A tray of electronics lies lengthwise in a bottle, held between soft pads at its two ends. This is the pad at the bottle's base.

- Tray's end face: 22 mm wide and 12 mm high, centred 12 mm below the bottle's axis.
- Bottle floor: flat within 18 mm of the axis, then falling away.
- Gap between face and floor: 10.5 mm, give or take 1 mm at this end as bottles vary.
- The pad must stay pressed at the widest gap, with some 35 N at the nominal one.
- It helps to stop about 175 g of tray when the bottle falls 1 m on its base.
- It travels in through a 53 mm neck on the tray.
- Dry inside, but damp when opened. 20 a year.

A spring or a printed buffer would hold the tray but absorb little of a fall. Closed-cell EVA foam does both and takes up no water, so the pad is a plain block, laser-cut from sheet and glued to the tray's face.

It is 12 mm thick. In the nominal 10.5 mm gap that is 1.5 mm of squeeze, and at 11.5 mm there is still 0.5 mm. The pad measures 20 by 12 mm: the full height of the face, and 1 mm inside it at each side. On about 230 mm², 35 N is 0.15 MPa, plausible for firm EVA at an eighth of squeeze.

The corners are rounded to 3 mm; even so, the two lower ones reach slightly past the floor's flat. How far the pad closes in a 1 m fall depends on the foam's own curve, so that needs a drop test.

The model, in build123d:

```python
"""Bumper.

Its origin is the middle of the face on the bottle's floor, 12 mm below the bottle's axis. Its x points down, its z toward the tray.
"""

from build123d import *

BUMPER_W = 20
BUMPER_H = 12
BUMPER_T = 12
BUMPER_CORNER = 3

with BuildPart() as bumper:
    with BuildSketch():
        RectangleRounded(BUMPER_H, BUMPER_W, BUMPER_CORNER)
    extrude(amount=BUMPER_T)

result = bumper.part
```
